A 4 kg battery pack stands in a sheet-metal cradle on a drone's tray. We need the pad between the pack and the cradle's floor.

Origin at the middle of the floor, x across the aircraft, y forward:
- The floor is 160 mm in x and 82 mm in y between two upright walls. The bends inside have a 2 mm radius.
- The pack's underside measures 176 x 76 mm and is flat, a thin plastic case over soft cells.
- Four button-head screws stand up from the floor at (±36, -6) and (±68, -6). Their heads are 5.7 mm across and 1.65 mm high, and must never touch the pack.
- Two straps draw the pack down onto the pad.

A hard landing presses with 118 N on top of the straps' pull. The pad stays in when packs are changed. 200 a year.

The pad spreads the pack's weight, damps vibration and keeps four screw heads off a soft case. It is laser-cut from foam sheet, which needs no tool at 200 a year, and bonded to the floor.

At 158 x 70 mm it nearly fills the floor, ends 1 mm inside each open side and stays clear of the bends. The landing load over that area is 118 / 11,060 = 0.011 MPa. Two straps, taken at 50 N each and pulling down at both ends, add 200 / 11,060 = 0.018 MPa, which makes 0.029 MPa. Soft upholstery foam gives 40% at about 0.004 MPa and could flatten down to the screw heads. The sheet must therefore be closed-cell EVA foam of about 50 kg/m³, which gives 25% at about 0.05 MPa, so it settles by less than 1.25 mm here.

It is 5 mm thick. That leaves 3.35 mm above the screw heads, for the foam to settle under the straps.

Four 7 mm holes let the heads sit inside the pad. Without them the foam would rise over each head and press on the cells there. The corners are rounded to 4 mm, so they don't lift and peel when a pack slides in.

The model, in build123d:

```python
"""Battery pad."""

from build123d import *

SIDES = (-1, 1)
STRAP_Y = 48
PACK_STRAP_YS = (STRAP_Y, 16)
BATTERY_W = 76
BATTERY_Y = 38
BATTERY_PAD_T = 5
CRADLE_L = 160
CRADLE_SCREWS, PAD_HOLE = [(k * x, sum(PACK_STRAP_YS) / 2 - BATTERY_Y) for k in SIDES for x in (36, 68)], 7  # between the straps, from the pack's middle


def pad(w, l, t, holes=()):
    with BuildPart() as piece:
        with BuildSketch():
            RectangleRounded(w, l, 4)
            for place in holes:
                with Locations(place):
                    Circle(PAD_HOLE / 2, mode=Mode.SUBTRACT)
        extrude(amount=t)
    return piece.part


BATTERY_PAD = (CRADLE_L - 2, BATTERY_W - 6, BATTERY_PAD_T, CRADLE_SCREWS)

result = pad(*BATTERY_PAD)
```
